- Open, see-through lower half of a stacking food box; at least 1.8 L to the brim.
- Datum: table z 0, box centre. "R" means a rounded rectangle about corner centres at x ±79, y ±49.5 mm.
- Lid's soft seal: centred on R22.25, free face z 73.7; press 1.4 mm into it.
- Lid's guide wall: outer face R19.8, tip z 65.
- Lid's edge: R24.6 to R26, z 73; may sink 0.35 mm.
- Lid's four flaps, centred on the sides, 156 and 96 mm long. Their hooks: ledge z 60 outward from R26.4, 0.66 mm barb inside that, nose R22, end stops R28.1.
- Seat on the lid below: 157 x 108 mm, ends bowed 3, sides 9, corners R12, 1 to 2 mm deep.
- Loads: 200 N from above; hooks pull up 125 N in all.
- Ten empties nest within 250 mm.
- -20 °C to boiling food; 300,000 a year.

Nesting sets the wall. It is 1.5 mm thick and leans 6.5°, so tubs 15.2 mm apart clear each other; at 5° they would jam. A 45° shoulder lands on the cone in the mouth below, and ten tubs stand 212 mm high.

The 1.2 mm lip tops out at z 75.1, 1.4 mm into the seal. It stands 0.3 mm outside the seal's middle, so a nested collar passes with 0.33 mm of play a side.

A flange turns down as a skirt ending at z 60, where the hooks catch. Its outer corner is chamfered 1 x 1.6 mm to lead them under. On the flange, 22 ribs reach z 72.65 and stop a loaded lid after 0.35 mm, before the barbs come free.

A 152 x 93 mm ridge under the floor fits the seat below and keeps the gate mark off the table.

Clarified polypropylene is clear and takes hot food. The tub is injection moulded, with 1° of draft on collar and skirt; the tool parts at the top of the skirt's chamfer, away from the lip.

CAD program (FreeCAD, mm):

```python
"""Tub."""

from math import pi, radians, sin, tan

import FreeCAD as App
import Part
from FreeCAD import Vector

CORNER_X = 79
CORNER_Y = 49.5
HEIGHT = 80
WALL, DRAFT, BLEND = 1.5, 1, 0.4
FOOT_L, FOOT_W, FOOT_R = 152, 93, 12  # ridge under the floor; it stands in the seat of the lid below
FOOT_H, FOOT_T, FOOT_DRAFT = 1.5, 1.1, 5
FLOOR_R, FLOOR_BLEND, LEAN = 0.3, 15, 6.5
SHOULDER_R, SHOULDER_Z = 19.5, 51
COLLAR_R, COLLAR_Z = 21.5, 53
FLANGE_Z = 67.5
SKIRT_R, SKIRT_Z = 28, 60
FLANGE_T, LIP_T, LIP_ROUND = 1.2, 1.2, 0.5
LIP_OUT = 0.3  # the lip stands outside the gasket's middle, to leave play for nesting
MOUTH_Z = (67, 68.5)  # cone that leads the lid's guide wall into the collar
SKIRT_LEAD = (1, 1.6)  # chamfer that leads the hook under the skirt
STOP_GAP, STOP_R, STOP_PITCH = 0.35, 25.7, 22  # ribs behind the flaps take a pressed lid before its barbs come free
LID_R = 26
LID_Z = 73
GROOVE_W = 4.5
LONG_FLAP, SHORT_FLAP = (156, 31, 8), (96, 28.5, 9)  # length, depth, bow of the free edge
RIB_T = 1.2
GASKET_H = 4.8
SQUEEZE = 1.4  # the gasket is drawn free; latched, it takes 1 of this and the flex of lid and tub the rest
ROOF_Z = HEIGHT - WALL
SEAL_R = LID_R - WALL - GROOVE_W / 2
LIP_R = SEAL_R + LIP_OUT
LIP_Z = ROOF_Z - GASKET_H + SQUEEZE

UP = Vector(0, 0, 1)


def taper(length, angle=DRAFT):
    return length * tan(radians(angle))


CATCH = (SKIRT_R - WALL, SKIRT_Z)  # the skirt's inner edge


def profile(points, rounds=()):
    """A closed wire in the XZ plane; rounds lists radii, each with the points it rounds (never the first)."""
    radii = {point: radius for radius, rounded in rounds for point in rounded}
    corners = [Vector(x, 0, z) for x, z in points]
    edges = []
    here = corners[0]
    for i in range(1, len(corners)):
        corner = corners[i]
        radius = radii.get(points[i])
        if radius is None:
            edges.append(Part.LineSegment(here, corner).toShape())
            here = corner
            continue
        back = (corners[i - 1] - corner).normalize()
        ahead = (corners[(i + 1) % len(corners)] - corner).normalize()
        half = back.getAngle(ahead) / 2
        start = corner + back * (radius / tan(half))
        middle = corner + (back + ahead).normalize() * (radius / sin(half) - radius)
        end = corner + ahead * (radius / tan(half))
        edges.append(Part.LineSegment(here, start).toShape())
        edges.append(Part.Arc(start, middle, end).toShape())
        here = end
    edges.append(Part.LineSegment(here, corners[0]).toShape())
    return Part.Wire(edges)


def around(section, x, y, r):
    """A section swept round a rounded rectangle; x, y is the centre of its corner."""
    start = here = Vector(x + r, 0, 0)
    edges = []
    for i, (cx, cy) in enumerate([(x, y), (-x, y), (-x, -y), (x, -y)]):
        circle = Part.Circle(Vector(cx, cy, 0), UP, r)
        arc = Part.ArcOfCircle(circle, i * pi / 2, (i + 1) * pi / 2)
        edges += [Part.LineSegment(here, arc.StartPoint).toShape(), arc.toShape()]
        here = arc.EndPoint
    edges.append(Part.LineSegment(here, start).toShape())
    return Part.Wire(edges).makePipeShell([section.translated(Vector(x, 0, 0))], True, False, 1)


floor_z, under_z, mitre = FOOT_H + WALL, FLANGE_Z - FLANGE_T, taper(WALL, 22.5)
base = (SHOULDER_R - taper(SHOULDER_Z - FOOT_H, LEAN), FOOT_H)
base_in = (SHOULDER_R - WALL - taper(SHOULDER_Z - floor_z, LEAN), floor_z)
step = [(SHOULDER_R, SHOULDER_Z), (COLLAR_R, COLLAR_Z)]
step_in = [(COLLAR_R - WALL, COLLAR_Z + mitre), (SHOULDER_R - WALL + taper(mitre, LEAN), SHOULDER_Z + mitre)]
skirt_top = (SKIRT_R - taper(FLANGE_Z - SKIRT_Z), FLANGE_Z)
pocket = [(COLLAR_R + taper(under_z - COLLAR_Z), under_z), (CATCH[0] - taper(under_z - SKIRT_Z), under_z)]
skirt_edge = [CATCH, (SKIRT_R - SKIRT_LEAD[0], SKIRT_Z), (SKIRT_R, SKIRT_Z + SKIRT_LEAD[1])]
lip_root = (LIP_R + LIP_T / 2 + taper(LIP_Z - FLANGE_Z), FLANGE_Z)
lip = [(LIP_R + LIP_T / 2, LIP_Z), (LIP_R - LIP_T / 2, LIP_Z)]
mouth = [(lip[1][0] - taper(LIP_Z - MOUTH_Z[1]), MOUTH_Z[1]), (COLLAR_R - WALL + taper(MOUTH_Z[0] - COLLAR_Z), MOUTH_Z[0])]
outline = [
    (FLOOR_R, FOOT_H), base, *step, *pocket, *skirt_edge, skirt_top,
    lip_root, *lip, *mouth, *step_in, base_in, (FLOOR_R, floor_z),
]
section = profile(outline, [
    (FLOOR_BLEND, [base]),
    (FLOOR_BLEND - WALL, [base_in]),
    (WALL, [*step, *step_in, *mouth, skirt_top]),
    (BLEND, [*pocket, lip_root]),
    (LIP_ROUND, lip),
])

floor = Part.makeBox(
    2 * (CORNER_X + FLOOR_R),
    2 * (CORNER_Y + FLOOR_R),
    WALL,
    Vector(-CORNER_X - FLOOR_R, -CORNER_Y - FLOOR_R, FOOT_H),
)
floor = floor.makeFillet(FLOOR_R, [edge for edge in floor.Edges if edge.BoundBox.ZLength > WALL / 2])

foot_in = taper(FOOT_H, FOOT_DRAFT)
# the foot's edges, at the floor and at the bottom
foot_edges = [
    (FOOT_R, FOOT_H),
    (FOOT_R - foot_in, 0),
    (FOOT_R - FOOT_T + foot_in, 0),
    (FOOT_R - FOOT_T, FOOT_H),
]
# the section reaches up through the floor, so that the blends run out on its underside
foot_section = profile(
    [
        (FOOT_R + BLEND, floor_z),
        (FOOT_R + BLEND, FOOT_H),
        *foot_edges,
        (FOOT_R - FOOT_T - BLEND, FOOT_H),
        (FOOT_R - FOOT_T - BLEND, floor_z),
    ],
    [(BLEND, foot_edges)],
)
foot = around(foot_section, FOOT_L / 2 - FOOT_R, FOOT_W / 2 - FOOT_R, FOOT_R)


def drafted_rib(length, width, height):
    """A rib along X with rounded corners, drafted on all sides."""
    x, y, lean = length / 2 - BLEND, width / 2 - BLEND, taper(height)
    parts = []
    for cx, cy, angle in [(x, y, 0), (-x, y, 90), (-x, -y, 180), (x, -y, 270)]:
        corner = Part.makeCone(BLEND, BLEND - lean, height, Vector(0, 0, 0), UP, 90)
        parts.append(corner.rotated(Vector(0, 0, 0), UP, angle).translated(Vector(cx, cy, 0)))
    for half, depth, angle in [(x + BLEND, y, 0), (y + BLEND, x, 90)]:
        face = Part.Face(profile([(-half, 0), (half, 0), (half - lean, height), (lean - half, height)]))
        slab = face.translated(Vector(0, -depth, 0)).extrude(Vector(0, 2 * depth, 0))
        parts.append(slab.rotated(Vector(0, 0, 0), UP, angle))
    return parts[0].multiFuse(parts[1:]).removeSplitter()


# stop ribs
stop_mid = (SEAL_R + STOP_R) / 2
side_rib = drafted_rib(STOP_R - SEAL_R, RIB_T, LID_Z - STOP_GAP - FLANGE_Z)
front_rib = side_rib.rotated(Vector(0, 0, 0), UP, 90)
side_count = SHORT_FLAP[0] // STOP_PITCH
front_count = LONG_FLAP[0] // STOP_PITCH
ribs = []
for side in (-1, 1):
    for i in range(side_count):
        y = (i - (side_count - 1) / 2) * STOP_PITCH
        ribs.append(side_rib.translated(Vector(side * (CORNER_X + stop_mid), y, FLANGE_Z)))
    for i in range(front_count):
        x = (i - (front_count - 1) / 2) * STOP_PITCH
        ribs.append(front_rib.translated(Vector(x, side * (CORNER_Y + stop_mid), FLANGE_Z)))

tub = around(section, CORNER_X, CORNER_Y, SEAL_R)
result = tub.multiFuse([floor, foot, *ribs]).removeSplitter()
Part.show(result)
```
